Please design the lid of a 4U server chassis. The base is 426 mm wide, and its walls end in flat lips that carry the lid. Measure heights down from these lips and lengths from the front face.

The front frame ends at 1.2 mm and stands 3.4 mm above the lips. The rear plate's outer face is at 628.8 mm. Six finished steel hooks get welded under the lid at 110, 320 and 530 mm, with their feet between 182 and 204 mm either side of the middle. They enter wall notches that reach 11.4 mm down and must not stay visible. The lid slides back 12 mm, then lifts.

Two self-clinching captive screws (hole 5.6 mm) meet threads in the rear plate, 164 mm either side of the middle and 6.6 mm down. Air slots in that plate begin 14.1 mm down. Slide rails allow 430 mm of width. The lid must survive a 10 g shock. 3,000 a year.

The hooks are welded on, and the lid shows, so I choose plain DC01 steel, 1.2 mm, powder coated after welding. At 3,000 a year it is laser cut and bent, without a tool of its own.

The skirts come down 15.3 mm from the top face, 14.1 mm below the lips. That hides the notches with 2.7 mm to spare. With 0.4 mm of play a side the lid measures 429.2 mm, inside the rails' 430.

A rear flange of the same depth lies against the rear plate. It stops the forward slide, carries the two captive screws and ends just where the air slots begin. It stops short of the skirts, so the corners need no welding. The front edge stays 1 mm clear of the frame.

The lid weighs about 2.8 kg. At 10 g that is 270 N. Upward it comes to 34 N for each of six hooks and two screws. Rearward the hooks slide free, and the two screws hold the lid alone, with 135 N each. The spot welds and the screws' hold in the rear flange are to be tested.

CAD program (FreeCAD, mm):

```python
"""Cover. x runs back from the front face, y from the middle; z runs up, and the base's lips lie at z = 173.6."""

import math

import FreeCAD as App
import Part
from FreeCAD import Vector

WIDTH = 426
DEPTH = 630
BODY_HEIGHT = 172.7
T = 1.2
SIDE = WIDTH / 2
BOTTOM = 2.1
TOP = BOTTOM + BODY_HEIGHT
WALL = SIDE - T
SIDES = (1, -1)
SKIRT = 15.3
COVER_FRONT = 2.2
COVER_PLAY = 0.4
FERRULE = 5.6

THUMB = [(s * 164, 167) for s in SIDES]

y = SIDE + COVER_PLAY + T
low = TOP - SKIRT

# Inset of the middle of each bend from its square corner
outer = 2 * T * (1 - math.sqrt(0.5))
inner = T + T * (1 - math.sqrt(0.5))


def profile(*runs):
    """Face within runs of two points (a line) or three (an arc)."""
    edges = []
    for run in runs:
        curve = Part.Arc(*run) if len(run) == 3 else Part.LineSegment(*run)
        edges.append(curve.toShape())
    return Part.Face(Part.Wire(edges))


# Top sheet with a skirt down each side
def across(py, pz):
    return Vector(COVER_FRONT, py, pz)


top = profile(
    (across(y, low), across(y, TOP - 2 * T)),
    (across(y, TOP - 2 * T), across(y - outer, TOP - outer), across(y - 2 * T, TOP)),
    (across(y - 2 * T, TOP), across(-y + 2 * T, TOP)),
    (across(-y + 2 * T, TOP), across(-y + outer, TOP - outer), across(-y, TOP - 2 * T)),
    (across(-y, TOP - 2 * T), across(-y, low)),
    (across(-y, low), across(-y + T, low)),
    (across(-y + T, low), across(-y + T, TOP - 2 * T)),
    (across(-y + T, TOP - 2 * T), across(-y + inner, TOP - inner), across(-y + 2 * T, TOP - T)),
    (across(-y + 2 * T, TOP - T), across(y - 2 * T, TOP - T)),
    (across(y - 2 * T, TOP - T), across(y - inner, TOP - inner), across(y - T, TOP - 2 * T)),
    (across(y - T, TOP - 2 * T), across(y - T, low)),
    (across(y - T, low), across(y, low)),
).extrude(Vector(DEPTH - 2 * T - COVER_FRONT, 0, 0))


# Skirt across the back
def along(px, pz):
    return Vector(px, -WALL, pz)


back = profile(
    (along(DEPTH - 10, TOP), along(DEPTH - 2 * T, TOP)),
    (along(DEPTH - 2 * T, TOP), along(DEPTH - outer, TOP - outer), along(DEPTH, TOP - 2 * T)),
    (along(DEPTH, TOP - 2 * T), along(DEPTH, low)),
    (along(DEPTH, low), along(DEPTH - T, low)),
    (along(DEPTH - T, low), along(DEPTH - T, TOP - 2 * T)),
    (along(DEPTH - T, TOP - 2 * T), along(DEPTH - inner, TOP - inner), along(DEPTH - 2 * T, TOP - T)),
    (along(DEPTH - 2 * T, TOP - T), along(DEPTH - 10, TOP - T)),
    (along(DEPTH - 10, TOP - T), along(DEPTH - 10, TOP)),
).extrude(Vector(0, 2 * WALL, 0))

# Holes for the thumb screws
holes = [
    Part.makeCylinder(FERRULE / 2, 8, Vector(DEPTH - 4, *point), Vector(1, 0, 0))
    for point in THUMB
]

result = top.fuse(back).cut(holes).removeSplitter()
Part.show(result)
```
